Please design the upright seat that a wheel's bearing box is bolted against, in a welded rail cart. Heights are from the axle, and widths from the wheel's middle plane.

A 16 mm key plate is welded to the front face. It enters a groove in the box and takes the side thrust, and a 4 mm shim lies between the two; both have 25 mm holes for the bolts. Along the track, the box presses on the seat through them with up to 8 kN and pulls away from it with up to 14 kN. Two M20 bolts hold it, both 123 mm out. The upper one, at +60, comes from behind and screws into the box, which must be free to shift 2 mm. The lower one, at -115, comes from the front through the box's foot. Behind it there is only the space between a rib at -89 and a sloping flange at -158.

The back is welded to a girder web 75 to 90 mm out, to 70 mm ribs outside that web, and to the sloping flange, whose underside ends at -172. A shelf lies on top at +135. The wheel turns inside 75 mm. Nothing may hang below -185. Yearly need: 480.

The welds set the outline. The inner edge is flush with the web at 75 mm, which keeps it out of the wheel's slot. The outer edge is at 160, where the ribs end, so the plate is 85 wide. It runs from the shelf at +135 down to -175, just past the flange's underside, and stays 10 mm inside the limit.

The two bolts need different holes. The upper one only passes through, so its hole is 25 mm and lets the box move 2.5 mm each way. Behind the lower one a nut and spanner would foul the rib, so that hole is tapped M20. This decides the thickness: 20 mm gives one full diameter of thread. The 14 kN pull, shared by two bolts, is modest for such a plate.

It is laser-cut from S355, like the shelf it is welded to. Both holes are drilled once the frame is welded, when the seat has its final position.

The part in OpenSCAD (millimetres):

```openscad
// Seat plate, drawn lying flat. X runs outward from the line of the bolts, 123 from the wheel's middle plane; Y is the height from the axle.

$fn = 96;

RAIL_Z = 20;  // the P38 rails of the site stand this far above the floor
HEAVY_T = 20;
WHEEL_D = 450;
AXLE_Z = RAIL_Z + WHEEL_D / 2;
FOOT_W = 320;
WHEEL_SLOT = 150;
SEAT_OFF = 135;
SEAT_Z0 = RAIL_Z + 50;
SEAT_HOLE = 25;
BOLT_AT = 123;
EAR_BOLT = 115;
CORNER_BOLT = 60;

eps = 0.01;

module hole(p, d) {
    translate(p)
        cylinder(d = d, h = HEAVY_T + 2 * eps, center = true);
}

inner = WHEEL_SLOT / 2 - BOLT_AT;
outer = FOOT_W / 2 - BOLT_AT;
bottom = SEAT_Z0 - AXLE_Z;

module seat() {
    difference() {
        translate([inner, bottom, -HEAVY_T / 2])
            cube([outer - inner, SEAT_OFF - bottom, HEAVY_T]);
        hole([0, CORNER_BOLT, 0], SEAT_HOLE);
        hole([0, -EAR_BOLT, 0], 20);  // tapped: there is no room for a nut and spanner between rib and sloping flange
    }
}

seat();
```
